The turning head of a robot's tool turret is a shallow box full of wiring. 60 a year. Datum: the turning axis and the head's underside, x along the aim, in mm.

- Below: a shaft flange with a 24.9 spigot, 3 high, a 13 cable bore, and four M6 threads on a 42 circle.
- A stop needs an M6 screw hanging down at x 34; it takes 1.1 kN.
- Above: a lid that carries two tools, 6 kg together, fixed by M4 screws at x −23 and 67, 77 to each side.
- In front: two cameras with M16 threads, 38 to each side; four M6 firing posts, 7 and 20 to each side; two lamps with 5 mm stems, 63 to each side.
- Rain from any side. Every lead is soldered by hand inside.

Because everything is wired inside, the head is an open tray that a lid closes. It is milled from one block of 6061-T6, so the lid's joint is its only seam, and anodised.

The cameras set the height. A 16 mm hole needs floor below it and metal above it: 24 mm leaves 3 mm over the hole, and the hole clears the 4.5 mm floor by 0.5 mm.

The floor takes M6 countersunk heads, which are 3.7 mm deep, so they don't stand up among the wires. A 25 mm hole centres the head on the spigot and lets the cables in. The stop's screw has its own thread in the floor.

The front wall is 5 mm thick, for the camera and post threads. The side walls are 10 mm, because the lid's M4 threads go down into them. The rear wall carries nothing and is 4 mm.

The model, in CadQuery:

```python
"""Turret head. Drawn from its underside, looking along +x. The turning axis stands at x = -10."""

import cadquery as cq

FLANGE_PCD = 42
STOP_R = 34
HEAD_REAR = -38
HEAD_FRONT = 62
HEAD_Y = 82
HEAD_H = 24
HEAD_AXIS = (-10, 0)
CLAMP_Y = 38
PITCH = {2: 0.4, 3: 0.5, 4: 0.7, 5: 0.8, 6: 1.0, 8: 1.25, 12: 1.5, 16: 1.5, 30: 1.0}
CLEAR = {2: 2.4, 3: 3.4, 4: 4.5, 5: 5.5, 6: 6.6, 8: 9.0}


def grid(us, vs):
    return [(u, v) for u in us for v in vs]


def rect(u0, u1, v0, v1, r):
    return cq.Sketch().push([((u0 + u1) / 2, (v0 + v1) / 2)]).rect(u1 - u0, v1 - v0).reset().vertices().fillet(r)


def tap(size, depth):
    """Blind threads; the core hole goes two pitches deeper."""
    core, end = round(size - PITCH[size], 1), depth + 2 * PITCH[size]
    return (
        cq.Workplane("XZ")
        .polyline([
            (0, 0), (size / 2, 0), (size / 2, -depth),
            (core / 2, -depth), (core / 2, -end), (0, -end - 0.3 * core),
        ])
        .close()
        .revolve(360, (0, 0, 0), (0, 1, 0))
        .val()
    )


def sink(workplane, size):
    """Clearance holes for ISO 10642 heads."""
    return workplane.cskHole(CLEAR[size], round(2.24 * size + 0.1, 1), 90)


HEAD_SCREWS = grid((-33, 57), (-77, 77))
HEAD_POSTS, HEAD_LAMP_Y, HEAD_FACE_Z = (-20, -7, 7, 20), 63, 13

floor = cq.Workplane("XY", origin=(*HEAD_AXIS, 4.5))
front = cq.Workplane("YZ", origin=(HEAD_FRONT, 0, HEAD_FACE_Z))

head = cq.Workplane("XY").placeSketch(rect(HEAD_REAR, HEAD_FRONT, -HEAD_Y, HEAD_Y, 5)).extrude(HEAD_H)
head = head.cut(
    cq.Workplane("XY", origin=(0, 0, 4.5))
    .placeSketch(rect(HEAD_REAR + 4, HEAD_FRONT - 5, 10 - HEAD_Y, HEAD_Y - 10, 5.5))
    .extrude(HEAD_H - 4.5)
)
head = head.copyWorkplane(floor).pushPoints([(0, 0)]).hole(25)
head = sink(head.copyWorkplane(floor).polarArray(FLANGE_PCD / 2, 45, 360, 4), 6)
head = head.copyWorkplane(floor).pushPoints([(STOP_R, 0)]).hole(6)

screw = tap(4, 10)
for x, y in HEAD_SCREWS:
    head = head.cut(cq.Workplane(obj=screw.moved(cq.Location((x, y, HEAD_H)))))

head = (
    head.copyWorkplane(front)
    .pushPoints(grid((-CLAMP_Y, CLAMP_Y), [0])).circle(16 / 2).cutBlind(-5)
    .copyWorkplane(front)
    .pushPoints(grid(HEAD_POSTS, [0])).circle(6 / 2).cutBlind(-5)
    .copyWorkplane(front)
    .pushPoints(grid((-HEAD_LAMP_Y, HEAD_LAMP_Y), [0])).circle(5 / 2).cutBlind(-5)
)

result = head
```
